- The top panel of a warehouse robot is aluminium, 1.5 mm thick, and would screen the antenna of its wireless link. This part closes an opening in that panel and carries the antenna.
- Datum: the panel's underside, at the centre of the opening. The opening is 422 × 118 mm with square corners.
- The part lies against the underside. Room there: 222 mm each way along, 74 mm each way across.
- Antenna: 100 × 20 × 3 mm, self-adhesive, stuck on from below. It must lie at least 5 mm above the panel's top face.
- 5 to 40 °C, dust, wiped clean.
- 400 a year, with little money for tools.

The cover must let radio through, so it is plastic. For 400 a year I vacuum-form it from ABS with a 2 mm wall; the tool is one shallow block, far cheaper than an injection mould.

The dome rises 13 mm from the panel's underside. With the 2 mm wall and the 3 mm antenna taken off, the antenna's lower face is 8 mm up, or 6.5 mm above the panel's top.

At its foot the dome is 420 × 116 mm, 1 mm clear of the opening all round. Its sides slope 60° from the upright, and the upper edge is rounded 20 mm. So the sheet stretches little and leaves the tool easily.

The dome's corners are rounded 40 mm but the opening's are square. An 11 mm rim with square corners, 442 × 138 mm, closes those gaps and gives the glue its seat.

CAD program (CadQuery, mm):

```python
"""Radio dome, drawn in the robot's axes: x along the opening, z up. The panel's underside at the centre of the opening is at (0, 8, 313)."""

import cadquery as cq

LEDGE_Z = 313
PANEL_Y = 8
DOME, DOME_TOP, DOME_WALL, DOME_RIM = (420, 116), 326, 2, 11


def dome_skin(inset):
    outline = (
        cq.Sketch()
        .rect(DOME[0] - inset, DOME[1] - inset)
        .vertices()
        .fillet(40 - inset / 2)
    )
    dome = (
        cq.Workplane("XY", origin=(0, PANEL_Y, LEDGE_Z - inset))
        .placeSketch(outline)
        .extrude(DOME_TOP - LEDGE_Z, taper=60)
        .faces(">Z")
        .edges()
        .fillet(20 - inset)
    )
    rim = cq.Workplane("XY", origin=(0, PANEL_Y, LEDGE_Z - 10)).box(
        DOME[0] + 2 * DOME_RIM,
        DOME[1] + 2 * DOME_RIM,
        10 - inset,
        centered=(True, True, False),
    )
    return dome.union(rim)


result = dome_skin(0).cut(dome_skin(DOME_WALL))
```
